A toy robot's left leg is a hollow shell in two halves, with a crank and a levelling link inside. This is the half that the child sees. Measure y (back) and z (up) from the hip axis, x outward from the robot's middle.

- The inner half meets it at x = 27.5. Screws 2.3 × 8 come from there at (y, z) = (−4.5, −14.3) and (−2.4, −63.3), their heads seated 2.6 mm inside the seam.
- The crank's end is a 4.4 mm pin on the hip axis, up to x = 29.5. It turns endlessly.
- The link, x = 22.9 to 25.3, rides on the crank just inside that pin and must not slide off.
- A 4 mm ankle peg enters from outside at z = −83.3, up to x = 37.6. The foot swings ±4.3°.
- Front panels need openings out to x = 36.6 (z = −24.3 to −9.3) and x = 40.6 (z = −74.1 to −51.9). Each has a half-round notch of 4.74 mm at its back, x = 28.9 to 29.9, centred on the screw beside it, and needs a rest there.
- The seam must not gape when the leg is squeezed.

Since the screws come from the inner side, this half gets the posts and its outside stays clean. ABS, moulded with 1.5 mm walls, gives the glossy skin, and kneecap, knee disc and hip plate are moulded on. If the core followed only the leg behind the hip plate, the ABS would be 3.3 to 4.2 mm thick there and sink on the side that the child sees. So the core reaches 1.8 to 2.7 mm further out behind the plate, which leaves 1.5 mm, and the hip post's bore goes on to x = 36. The plate's upper edge stands about 1.5 mm out past the inner half. A core widened to follow it would leave the inner half's rim nothing to meet, so that edge stays 3 to 3.5 mm thick. It can still sink, as can the skin over the 3.9 mm peg boss beside it, over the lower peg's boss, and over the two screw posts, which are solid beyond x = 34.1. If the first mouldings show marks there, they must be packed harder and longer, and a fine texture in the mould must hide what remains.

Two 4.6 mm posts take the screws. Each ends in a spigot that enters the inner half by 1 mm, and two 1.6 mm pegs locate the rest. The panels rest on the same posts, so they need no screws of their own. Along the front and back edges, 1 mm lips reach over the seam, inside the inner half's walls, and stop those from being pushed in past this half's. They don't stop this half's own walls from giving inward: there only pegs, spigots and the walls' stiffness keep the seam in line, and it opens where a wall gives by about 1 mm. Nothing shows that a child's squeeze can't do that, so as drawn the seam misses its need. Before the mould is made, the lips must alternate: every other stretch must stand on the inner half instead, and reach into a step inside this half's walls.

At the hip a longer post reaches in to x = 25.55. Its bore, 4.6 mm at the mouth, supports the end of the crank, and its face stands 0.25 mm from the link, which keeps the link on its journal. A 1 mm rib stiffens the shell behind the thigh opening, where the front wall is missing.

The part in CadQuery (millimetres):

```python
"""Leg outer left. Here z is measured from the floor: the hip axis lies at y = 0, z = 96.3."""

import math
import cadquery as cq


def oblong(u0, u1, v0, v1, radius=0):
    return [(u0, v0, radius), (u1, v0, radius), (u1, v1, radius), (u0, v1, radius)]


def flipped(corners):
    return [(-u, *rest) for u, *rest in reversed(corners)]


def both(corners):
    """A symmetric outline, or set of places, from its half at +u."""
    return [*corners, *flipped([c for c in corners if c[0]])]


WALL = 1.5
DRAFT = 1.5  # degrees on outer walls
PIN_DRAFT = 0.6  # degrees on posts, ribs and bores
PLAY = 0.2  # across a moulded running fit
CLOSE_PLAY = 0.15  # across the journals that set the gait; journal and bore have the same draft
LIP_T, LIP_STEP, LIP_H = 1, 0.45, 1  # a seam's lip, and the step for it in the other half's wall
FAR = 40  # a boss drawn this long has reached its wall
SCREW_L = 8
PILOT_D = 1.8
POST_D, SPIGOT_D, SPIGOT_H = 4.6, 3.8, 1
WELL_FLOOR = 2.6
PEG_D, PEG_H, PEG_BOSS_D = 1.6, 2.5, 3.9
CRANK_Z, THROW = 99, 2.7  # a foot lifts 5.4 and steps 18
CRANK_PIN_D = 4.4
LINK_X = 22.9
LINK_T = 2.4
LEG_SEAM, ANKLE_Z = 27.5, 13
HIP_Z = CRANK_Z - THROW
LEG_ROWS = ((7, 18.9, 41, -2.6, 2.6, 0.85), (8.7, 18.6, 41.4, -4.6, 4.6, 0.85), (13, 18.5, 41.8, -6.4, 6, 0.85), (17, 18.4, 42.1, -9.4, 7.6, 0.82), (21.5, 16.4, 43.8, -11.2, 11, 0.8),
            (29, 14.9, 44.7, -12.8, 13.6, 0.78), (38, 13.3, 45.4, -15.6, 16.2, 0.74), (45.5, 12.6, 45.2, -17, 17, 0.72), (53, 13.8, 42.8, -15.2, 14.8, 0.72),
            (59, 16.3, 39.4, -12.6, 11.8, 0.74), (67, 17, 38.6, -12.2, 11, 0.78), (77, 17.6, 38.3, -13.2, 12, 0.8), (87, 17.8, 37.4, -13.4, 12.4, 0.8),
            (97, 17.9, 35, -12.6, 12.4, 0.82), (103.4, 18.1, 34.2, -10, 10, 0.84), (107.2, 18.4, 33.6, -5.8, 5.8, 0.85), (108.4, 19, 33, -2.6, 2.6, 0.85))
HIP_PLATE_ROWS = ((83.6, 0, 39.2, -4, 4, 0.9), (87, 0, 39.2, -7.4, 7.4, 0.9), (93, 0, 38.4, -10.5, 10.4, 0.9), (99.5, 0, 37.3, -12.7, 12.6, 0.92),
                  (104.2, 0, 36.6, -11.3, 11.3, 0.92), (108.5, 0, 36.1, -6.6, 6.6, 0.92), (109.9, 0, 35.6, -2.8, 2.8, 0.92))
HIP_PLATE_ROOM = ((10.6, 84), (10.6, 106.7, 10.5))  # the core behind the plate stays within this, so that the inner half's rim has a wall to meet
KNEE_Z, KNEE_D, KNEE_X = 65.3, 18, 41.8
KNEECAP_ROWS = ((58, 24, 31, -16.4, -9, 0.66), (59.5, 20.2, 34.8, -18.6, -7, 0.66), (62.8, 17.1, 37.9, -20, -5, 0.66), (67, 15.9, 39.1, -20, -5, 0.66),
                (70.4, 17.2, 37.8, -19.2, -5, 0.66), (72.6, 20.4, 34.6, -17.8, -6, 0.66), (73.6, 24, 31, -16.2, -7.5, 0.66))
KNEE_RIM, KNEE_RIM_PROUD = ((0, 55.4, 12), (7.4, 57.4, 8), (10, 63)), 0.7  # the ledge under the kneecap, measured from the seam
KNEECAP_CROWN, KNEECAP_FROM, KNEECAP_ROOM_Z = -10.5, -13, 70.7
PANELS = {"thigh": (((36.6, 72), (36.6, 74.2), (32.6, 77.6, 1), (32.4, 87, 2), (22.6, 87, 2), (22.4, 77.6, 1), (18.8, 74.2), (18.8, 72)), (-4.5, 82)),
          "shin": (((40.6, 22.2, 1), (40.6, 43.4, 4), (27.5, 44.4), (17.8, 43.4, 4), (18.2, 22.2, 1)), (-2.4, 33))}  # outline, and the screw behind it
PANEL_FROM = -6
LEG_SCREWS, LEG_PEGS = [at for _, at in PANELS.values()], [(-7.6, 102.2), (13.9, 45)]
LEG_RIB = oblong(-3.6, -2.6, 40, 87.5)  # it stiffens both halves behind the thigh panel's opening
LEG_LIPS = {-1: [(46, 58), (88, 100)], 1: [(31, 42.5), (48, 101)]}  # at the front and the back, from and to z
ANKLE_PEG_D = 4


def point(axis, along, u, v):
    """The point at that place along the axis; u and v are the other two coordinates, in the order x, y, z."""
    k, place = "XYZ".index(axis), (u, v)
    return cq.Vector(*place[:k], along, *place[k:])


def slope(degrees):
    return math.tan(math.radians(degrees))


def outline(corners, axis, along, grow=0):
    """A closed outline square to the axis through corners (u, v) or (u, v, radius), moved outward by grow."""
    spots = [cq.Vector(c[0], c[1], 0) for c in corners]
    hand = math.copysign(1, sum(a.cross(b).z for a, b in zip(spots, spots[1:] + spots[:1])))
    runs = []
    for k, corner in enumerate(corners):
        come, go = (spots[k] - spots[k - 1]).normalized(), (spots[(k + 1) % len(spots)] - spots[k]).normalized()
        out = cq.Vector(come.y + go.y, -come.x - go.x, 0) * (hand / (1 + come.dot(go)))
        tip, convex = spots[k] + out * grow, math.copysign(1, come.cross(go).z * hand)
        if len(corner) > 2 and corner[2]:
            radius = max(corner[2] + grow * convex, 0.2)
            back = radius * math.sqrt((1 - come.dot(go)) / (1 + come.dot(go)))
            runs.append([tip - come * back, tip - (out - out.normalized()) * (radius * convex), tip + go * back])
        else:
            runs.append([tip])
    runs, edges = [[point(axis, along, p.x, p.y) for p in run] for run in runs], []
    for run, following in zip(runs, runs[1:] + runs[:1]):
        if len(run) > 1:
            edges.append(cq.Edge.makeThreePointArc(*run))
        if (following[0] - run[-1]).Length > 1e-5:
            edges.append(cq.Edge.makeLine(run[-1], following[0]))
    return cq.Wire.assembleEdges(edges)


def prism(corners, axis, start, end, draft=0, grow=0):
    """The outline drawn along the axis; it narrows from start to end by the draft."""
    first = outline(corners, axis, start, grow)
    if not draft:
        return cq.Solid.extrudeLinear(cq.Face.makeFromWires(first), point(axis, end - start, 0, 0))
    return cq.Solid.makeLoft([first, outline(corners, axis, end, grow - abs(end - start) * slope(draft))], True)


def turned(profile, at):
    """The profile (radius, x) revolved about the line along x through at."""
    return (
        cq.Workplane("XZ", origin=(0, *at))
        .polyline([(along, r) for r, along in profile])
        .close()
        .revolve(360, (0, 0, 0), (1, 0, 0))
        .val()
    )


def pin(at, start, end, d, draft=0, lead=0):
    """A round pin or hole of diameter d at start, which narrows toward end by the draft; lead chamfers that end."""
    tip = d / 2 - abs(end - start) * slope(draft)
    nose = [(tip, end - math.copysign(lead, end - start)), (tip - lead, end)] if lead else [(tip, end)]
    return turned([(0, start), (d / 2, start), *nose, (0, end)], at)


def even(rows, count):
    """That many rows at even steps, on curves that pass through the given rows and never overshoot them."""
    steps = [math.hypot(b[0] - a[0], max(abs(v - u) for u, v in zip(a[1:5], b[1:5]))) for a, b in zip(rows, rows[1:])]
    rates = [[(v - u) / h for u, v in zip(a, b)] for a, b, h in zip(rows, rows[1:], steps)]
    slopes = [rates[0], *([2 * p * q / (p + q) if p * q > 0 else 0 for p, q in zip(a, b)] for a, b in zip(rates, rates[1:])), rates[-1]]
    starts, out = [0], []
    for step in steps:
        starts.append(starts[-1] + step)
    for i in range(count):
        run = i * starts[-1] / (count - 1)
        k = min(sum(s <= run for s in starts), len(steps)) - 1
        t, h = (run - starts[k]) / steps[k], steps[k]
        out.append([(1 + 2 * t) * (1 - t) ** 2 * a + t * (1 - t) ** 2 * h * p + t * t * (3 - 2 * t) * b + t * t * (t - 1) * h * q
                    for a, b, p, q in zip(rows[k], rows[k + 1], slopes[k], slopes[k + 1])])
    return out


def sunk(rows, depth):
    """The rows of the surface that lies depth under the given one, or over it if depth is negative."""
    fine, first, last = even(rows, 400), rows[0][0], rows[-1][0]
    out = []
    for row in even(rows, min(max(round((last - first) / 2.4), 3 * len(rows) // 2), 42)):
        along = first + depth + (row[0] - first) * (last - first - 2 * depth) / (last - first)
        if depth > 0:  # as far as a ball of that radius can roll inside
            near = [(r, math.sqrt(depth**2 - (r[0] - along) ** 2)) for r in fine if abs(r[0] - along) < depth]
            sizes = [way * min(way * r[i] - reach for r, reach in near) for i, way in zip((1, 2, 3, 4), (-1, 1, -1, 1))]
        else:
            sizes = [row[i] - way * depth for i, way in zip((1, 2, 3, 4), (-1, 1, -1, 1))]
        out.append((along, *sizes, row[5]))
    return out


def body(rows, depth=0, crown=None):
    """The outer half of a sculpted body through rows (z, low and high x, low and high y, fullness: 0.55 an ellipse, 1 nearly square).
    It is drawn from the mould along x, with draft all round, and parts at the seam.
    depth: the surface that far under the skin. crown: where across it stands highest."""
    rows, sections, halves, bases = sunk(rows, depth), [], [], []
    for k, (place, _, outer, a0, a1, fullness) in enumerate(rows):
        top = (a0 + a1) / 2 if crown is None else crown
        tilt = slope(DRAFT) * (1 - 2 * k / (len(rows) - 1)) ** 3

        def spot(a, p):
            return cq.Vector(p, a, place + tilt * (p - LEG_SEAM))

        edges = []
        for high, ends in ((outer, (a0, a1)), (2 * LEG_SEAM - outer, (a1, a0))):  # the section is closed by its mirror image beyond the seam
            for end, way in zip(ends, (1, -1)):
                lean = math.copysign(min(slope(DRAFT) * fullness * abs(high - LEG_SEAM), (1 - fullness) * abs(top - end)), top - end)
                poles = [spot(end, LEG_SEAM), spot(end + lean, LEG_SEAM + fullness * (high - LEG_SEAM)), spot(top + fullness * (end - top), high), spot(top, high)]
                edges.append(cq.Edge.makeBezier(poles[::way]))
        sections.append(cq.Wire.assembleEdges(edges))
        halves.append(edges[:2])
        if k in (0, len(rows) - 1):
            bases.append(cq.Edge.makeLine(spot(a0, LEG_SEAM), spot(a1, LEG_SEAM)))
    skin = [face for face in cq.Solid.makeLoft(sections).Faces() if face.Center().x > LEG_SEAM + 0.1]
    flat = [e for face in skin for e in face.Edges() if abs(e.positionAt(0.5).x - LEG_SEAM) < 1e-4]
    loops = [[*halves[0], bases[0]], [*halves[-1], bases[1]], [*flat, *bases]]
    caps = [cq.Face.makeFromWires(cq.Wire.assembleEdges(loop)) for loop in loops]
    return cq.Solid.makeSolid(cq.Shell.makeShell([*skin, *caps]))


def group(shapes):
    return cq.Workplane("XY").newObject(shapes)


def bosses(spots, face, d):
    """Round bosses that stand with their ends at face and widen toward their wall."""
    return [pin(at, face, face + FAR, d, -PIN_DRAFT) for at in spots]


def spigots(spots, face, d=SPIGOT_D, high=SPIGOT_H):
    return [pin(at, face + 0.5, face - high, d, 0, 0.3) for at in spots]


def pilots(spots, face, d=PILOT_D, deep=SCREW_L - WELL_FLOOR + 1.2):
    return [pin(at, face - 2, face + deep, d + 0.04, PIN_DRAFT) for at in spots]


def leg_lips(form="lip"):
    """A "lip" stands over the seam, on a "bead" inside this half's wall."""
    strips, rows = [], sunk(LEG_ROWS, WALL)
    reach = FAR / 3 if form == "bead" else -LIP_H
    for way, spans in LEG_LIPS.items():
        column, lean = 3 + (way > 0), -way * abs(reach) * slope(DRAFT) * (form == "bead")
        for low, high in spans:
            room = [row for row in rows if low <= row[0] <= high]
            a, b = ([cq.Vector(LEG_SEAM, row[column] + way * out, row[0]) for row in room] for out in (LIP_STEP - LIP_T, LIP_STEP))
            strip = cq.Wire.assembleEdges([cq.Edge.makeSpline(a), cq.Edge.makeLine(a[-1], b[-1]), cq.Edge.makeSpline(b), cq.Edge.makeLine(b[0], a[0])])
            strips.append(cq.Solid.extrudeLinear(cq.Face.makeFromWires(strip), cq.Vector(reach, lean, 0)))
    return strips


def leg_body(depth=0):
    return body(LEG_ROWS, depth)


def knee_disc(depth=0):
    face, r = KNEE_X - depth, KNEE_D / 2 - depth
    return turned([(0, LEG_SEAM), (r + 0.5, LEG_SEAM), (r, face - 1.2), (r - 1.2, face), (0, face)], (0, KNEE_Z))


def leg_outside():
    knee_rim = prism(both(KNEE_RIM), "Y", -7, -FAR / 2, DRAFT).translate(cq.Vector(LEG_SEAM, 0, 0))
    return (
        cq.Workplane(obj=leg_body())
        .union(body(KNEECAP_ROWS, crown=KNEECAP_CROWN))
        .union(group([leg_body(-KNEE_RIM_PROUD).intersect(knee_rim)]))
        .union(group([knee_disc()]))
        .union(body(HIP_PLATE_ROWS))
        .union(group(spigots(LEG_SCREWS, LEG_SEAM) + spigots(LEG_PEGS, LEG_SEAM, PEG_D, PEG_H) + leg_lips()))
        .union(group([pin((0, HIP_Z), LEG_SEAM + 0.5, LINK_X + LINK_T + 0.25, CRANK_PIN_D + 3, DRAFT)]))
        .cut(group([pin((0, ANKLE_Z), LEG_ROWS[2][2] + 1, LEG_SEAM + 4, ANKLE_PEG_D + 0.08 + CLOSE_PLAY, PIN_DRAFT)]))
    )


def leg_inside():
    start, end = LEG_SEAM - 1, LEG_SEAM + 15
    kneecap = prism(oblong(-FAR, KNEECAP_FROM, KNEE_Z, KNEECAP_ROWS[-1][0] + 0.2), "X", start, end, -PIN_DRAFT)  # it laps over the thigh panel
    kneecap_room = prism(oblong(-FAR, 0, KNEE_Z - 10, KNEECAP_ROOM_Z), "X", start, end, PIN_DRAFT)
    hip_plate_room = prism(both(HIP_PLATE_ROOM), "X", start, end, PIN_DRAFT)
    return (
        cq.Workplane(obj=leg_body(WALL))
        .union(group([body(KNEECAP_ROWS, WALL, crown=KNEECAP_CROWN).intersect(kneecap_room)]))
        .union(group([knee_disc(WALL)]))
        .union(group([prism(corners, "Y", PANEL_FROM, -FAR / 2, grow=0.15).cut(kneecap) for corners, _ in PANELS.values()]))
        .union(group([body(HIP_PLATE_ROWS, WALL).intersect(hip_plate_room)]))
        .cut(prism(LEG_RIB, "X", LEG_SEAM + 0.5, LEG_SEAM + FAR / 2, -PIN_DRAFT))
        .cut(group(bosses([(0, ANKLE_Z)], LEG_SEAM + 5, ANKLE_PEG_D + 2.3) + bosses(LEG_PEGS, LEG_SEAM, PEG_BOSS_D)))
        .cut(group(bosses(LEG_SCREWS, LEG_SEAM, POST_D) + bosses([(0, HIP_Z)], LEG_SEAM, CRANK_PIN_D + 3.2)))
        .cut(group(leg_lips("bead")))
        .union(group(pilots(LEG_SCREWS, LEG_SEAM)))
        .union(group([pin((0, HIP_Z), LINK_X, LEG_SEAM + 8.5, CRANK_PIN_D + PLAY + 0.06, PIN_DRAFT)]))  # as deep as the plate's wall allows
    )


result = leg_outside().cut(leg_inside())
```
